This part rises 60 mm and carries a turntable with a 1,000 kg rack. Origin: turntable axis, X forward.

On top:
- Slewing ring, radius 212: twelve M8 at radius 203; two 8 mm dowels there, at 15 and 195 degrees. Its seat must be flat within 0.1.
- Camera: M4 at ±24, ±24.
- Four M4 spacers at ±172, ±140.
- Cable holder: M5 at 56, 0.
- Four lifting lugs, feet 56 x 20, centred at ±150, ±187.2, each with two M8 at ±20 along X.

Below:
- Gearmotor, 80 diameter, axis at radius 153, 54 degrees: 40 mm pilot, four M5 at radius 32.
- Four 25 mm guide posts at ±69, ±203, with M10 threads.

An M12 switch passes through at radius 120, -45 degrees.

Loads: 10.2 kN in all, up to 5 kN at one lug, acting 19 outside its middle. Height is scarce. 200 a year.

One flat plate costs the least height. It is S355, laser cut from thicker stock and faced on both sides to 15 mm, because plate as rolled and cut would not give the ring a seat flat within 0.1.

The lugs stand outside the ring, so the plate grows a corner pad at each. There 5 kN acts about 50 mm beyond the ring's bolts: 250 N m on some 90 mm of width, about 75 MPa.

Each lug sits in a pocket 2 mm deep with a shoulder, which places it both ways and spares its screws the side load. Each post has a socket 4 mm deep and a countersunk M10 from above. The gearmotor's screws are countersunk too, as the ring's teeth pass close over two of them.

One ring dowel gets a round hole of 8.05, the other a slot 1.5 longer, so differences in pitch don't matter. Windows between four 44 mm spokes save about 6.5 kg.

The model, in FreeCAD:

```python
"""Lift frame. Cut from thicker plate and faced on both sides: the slewing ring's seat is flat within 0.1."""

import math
import FreeCAD as App
import Part
from FreeCAD import Vector

SIDES = (1, -1)  # left, right
LEAD = 0.5  # lead-in chamfer of bores and pins
CLEAR = {3: 3.4, 4: 4.5, 5: 5.5, 6: 6.6, 8: 9, 10: 11, 16: 17}
MODULE = 2
RING_TEETH = 170
PINION_TEETH = 17
OUTER_BOLT_R = 203
TURN_ANGLE = 54
TURN_PILOT = 40
TURN_BOLT_R = 32
INDEX_R, SPOKE_ANGLE = 120, 45
LUG_X = 150
LUG_L = 56
LUG_BOLT = 20
LUG_SEAT = 2
LEVER_T = 20
CRANK_Y = 177.2
FRAME_T, FRAME_R, WINDOW_R, SPOKE_W = 15, 214, (76, 172), 44
WINDOW_FILLET, TURN_LAND_R = 8, 46
POST_X = 69
POST_Y = 203
POST_D = 25
POST_SEAT = 4
TOWER_R = 23
CAMERA_BOLT = 24
FRAME_CRADLE = (56, 0)


def polar(r, angle, centre=(0, 0)):
    return centre[0] + r * math.cos(math.radians(angle)), centre[1] + r * math.sin(math.radians(angle))


def ring_of(r, count, start=0, centre=(0, 0)):
    return [polar(r, start + 360 * k / count, centre) for k in range(count)]


def corners(x, y, centre=(0, 0)):
    return [(centre[0] + i * x, centre[1] + j * y) for i in SIDES for j in SIDES]


def bearing_to(a, b):
    return math.degrees(math.atan2(b[1] - a[1], b[0] - a[0])) % 360


CRANK_OUT = CRANK_Y + LEVER_T
TURN_R = MODULE * (RING_TEETH - PINION_TEETH) / 2
TURN_AT = polar(TURN_R, TURN_ANGLE)
TURN_BOLTS = ring_of(TURN_BOLT_R, 4, TURN_ANGLE + 45, TURN_AT)
OUTER_BOLTS, OUTER_DOWELS = ring_of(OUTER_BOLT_R, 12), ring_of(OUTER_BOLT_R, 2, 15)
RING_SLIP, RING_SLOT = 8.05, 1.5  # each ring's first dowel slips into a round hole, its second into a slot that is this much longer
POSTS = corners(POST_X, POST_Y)
LUGS = corners(LUG_X, CRANK_Y + LEVER_T / 2)
LUG_BOLTS = [(x + s * LUG_BOLT, y) for x, y in LUGS for s in SIDES]
CAMERA_BOLTS = corners(CAMERA_BOLT, CAMERA_BOLT)
INDEX_AT = polar(INDEX_R, -SPOKE_ANGLE)
CARRIER_POSTS = corners(172, 140)


def upright(shape):
    """The vertical edges of a prism."""
    return [e for e in shape.Edges if e.BoundBox.ZLength > 1]


def rod(d, z0, z1, at=(0, 0)):
    return Part.makeCylinder(d / 2, z1 - z0, Vector(*at, z0))


def bore(d, z0, z1, at=(0, 0)):
    """A through bore with a lead-in at both ends."""
    r = d / 2
    return rod(d, z0, z1, at).multiFuse([
        Part.makeCone(r + LEAD, r, LEAD, Vector(*at, z0)),
        Part.makeCone(r, r + LEAD, LEAD, Vector(*at, z1 - LEAD))])


def seat(d, depth):
    """A bore up from z = 0, with a lead-in at its mouth."""
    return rod(d, 0, depth).fuse(Part.makeCone(d / 2 + LEAD, d / 2, LEAD))


def sunk(m, depth):
    """A hole for an ISO 10642 screw, down from z = 0."""
    head, r = 1.12 * m, CLEAR[m] / 2
    return rod(CLEAR[m], -depth, 0).fuse(Part.makeCone(r, head, head - r, Vector(0, 0, r - head)))


def shouldered_seat(length, reach, r):
    """A pocket that places a block both ways: between its ends, and against a shoulder on the X axis. It is relieved for a cutter of radius r at the corners."""
    x, inner, relief = length / 2, length / 2 - 2 * r - 1, -r - 0.5
    points = [(-x, relief), (-inner, relief), (-inner, 0), (inner, 0), (inner, relief), (x, relief), (x, reach), (-x, reach)]
    outline = Part.makePolygon([Vector(*p, 0) for p in points + points[:1]])
    pocket = Part.Face(outline).extrude(Vector(0, 0, LUG_SEAT))
    return pocket.makeFillet(r, [e for e in upright(pocket) if abs(e.CenterOfMass.y) > 0.1])


def slot(length, d, at, angle):
    """A slot through the plate, its end centres length apart."""
    h, r = length / 2, d / 2
    a, b, c, e = Vector(-h, -r, 0), Vector(h, -r, 0), Vector(h, r, 0), Vector(-h, r, 0)
    outline = Part.Wire([
        Part.LineSegment(a, b).toShape(),
        Part.Arc(b, Vector(h + r, 0, 0), c).toShape(),
        Part.LineSegment(c, e).toShape(),
        Part.Arc(e, Vector(-h - r, 0, 0), a).toShape()])
    solid = Part.Face(outline).extrude(Vector(0, 0, FRAME_T))
    return solid.rotated(Vector(0, 0, 0), Vector(0, 0, 1), angle).translated(Vector(*at, 0))


def arc(a, b, centre, r):
    """The shorter arc from a to b."""
    middle = centre + ((a + b) * 0.5 - centre).normalize() * r
    return Part.Arc(a, middle, b).toShape()


def touch(centre, side):
    """Where the fillet about centre meets a side: a circle (centre, radius), or a straight side (normal, None)."""
    at, r = side
    if r is None:
        return centre - at * WINDOW_FILLET
    return at + (centre - at).normalize() * r


def window(sides, centres):
    """A window with filleted corners; each fillet centre stands before its side, counterclockwise."""
    edges = []
    for i, side in enumerate(sides):
        centre = centres[i]
        start, end = touch(centre, side), touch(centres[(i + 1) % len(centres)], side)
        edges.append(arc(touch(centre, sides[i - 1]), start, centre, WINDOW_FILLET))
        edges.append(Part.LineSegment(start, end).toShape() if side[1] is None else arc(start, end, *side))
    return Part.Face(Part.Wire(edges)).extrude(Vector(0, 0, FRAME_T))


def frame_windows():
    """The four windows between the spokes, clear of the land around the turn drive."""
    f = WINDOW_FILLET
    v = SPOKE_W / 2 + f
    r_in, r_out = WINDOW_R[0] + f, WINDOW_R[1] - f
    inner, outer = (Vector(0, 0, 0), WINDOW_R[0]), (Vector(0, 0, 0), WINDOW_R[1])

    def spokes(angle):
        return [(Vector(*polar(1, angle + s * SPOKE_ANGLE)), None) for s in SIDES]

    def fillets(angle):
        a_in = SPOKE_ANGLE - math.degrees(math.asin(v / r_in))
        a_out = SPOKE_ANGLE - math.degrees(math.asin(v / r_out))
        return [Vector(*polar(r, angle + a)) for r, a in ((r_in, -a_in), (r_out, -a_out), (r_out, a_out), (r_in, a_in))]

    # the land around the turn drive is wider than the spoke and shows on both sides of it
    turn = Vector(*TURN_AT)
    land, reach = (turn, TURN_LAND_R), TURN_LAND_R + f
    along, across = Vector(*polar(1, SPOKE_ANGLE)), Vector(*polar(1, SPOKE_ANGLE + 90))

    def beside_land(offset, s):
        u = turn.dot(along) + s * math.sqrt(reach ** 2 - (offset - turn.dot(across)) ** 2)
        return along * u + across * offset

    rim_angle = math.degrees(math.acos((TURN_R ** 2 + r_out ** 2 - reach ** 2) / (2 * TURN_R * r_out)))
    land_at_rim = Vector(*polar(r_out, TURN_ANGLE + rim_angle))

    solids = []
    low, high = spokes(0)
    a, b, c, d = fillets(0)
    solids.append(window([low, outer, high, land, high, inner], [a, b, c, beside_land(-v, 1), beside_land(-v, -1), d]))
    low, high = spokes(90)
    a, b, c, d = fillets(90)
    solids.append(window([low, land, outer, high, inner], [a, beside_land(v, -1), land_at_rim, c, d]))
    for angle in (180, 270):
        low, high = spokes(angle)
        solids.append(window([low, outer, high, inner], fillets(angle)))
    return solids


def frame_plate():
    """The lift frame as it is cut from plate."""
    parts = []
    for x, y in corners(LUG_X - 15, CRANK_OUT - 45.5):
        length, width = LUG_L + 46, 90
        block = Part.makeBox(length, width, FRAME_T, Vector(x - length / 2, y - width / 2, 0))
        parts.append(block.makeFillet(6, upright(block)))
    parts += [slot(30, 2 * TOWER_R, p, 90) for p in corners(POST_X, POST_Y - 15)]
    plate = rod(2 * FRAME_R, 0, FRAME_T).multiFuse(parts).removeSplitter()
    return plate.cut(frame_windows())


LUG_POCKET = (LUG_L + 0.05, LEVER_T + 10, 4.5)
FRAME_TAPS = [(OUTER_BOLTS, 8), (CAMERA_BOLTS + CARRIER_POSTS, 4), ([FRAME_CRADLE], 5), ([INDEX_AT], 12)]

frame = frame_plate()

pocket = shouldered_seat(*LUG_POCKET)
for x, y in corners(LUG_X, CRANK_Y):
    # the pocket's Y points away from the robot's centre line
    placed = pocket.rotated(Vector(0, 0, 0), Vector(0, 0, 1), 0 if y > 0 else 180)
    frame = frame.cut(placed.translated(Vector(x, y, FRAME_T - LUG_SEAT)))

frame = frame.cut([rod(CLEAR[8], 0, FRAME_T, p) for p in LUG_BOLTS])
frame = frame.cut([seat(POST_D, POST_SEAT).translated(Vector(*p, 0)) for p in POSTS])
frame = frame.cut([sunk(10, FRAME_T).translated(Vector(*p, FRAME_T)) for p in POSTS])
frame = frame.cut([sunk(5, FRAME_T).translated(Vector(*p, FRAME_T)) for p in TURN_BOLTS])
frame = frame.cut(bore(TURN_PILOT, 0, FRAME_T, TURN_AT))
frame = frame.cut([rod(d, 0, FRAME_T, p) for places, d in ((OUTER_DOWELS[:1], RING_SLIP), *FRAME_TAPS) for p in places])
# the slot for the second of the ring's two dowels, in line with the first
frame = frame.cut(slot(RING_SLOT, RING_SLIP, OUTER_DOWELS[1], bearing_to(*OUTER_DOWELS)))

result = frame
Part.show(result)
```
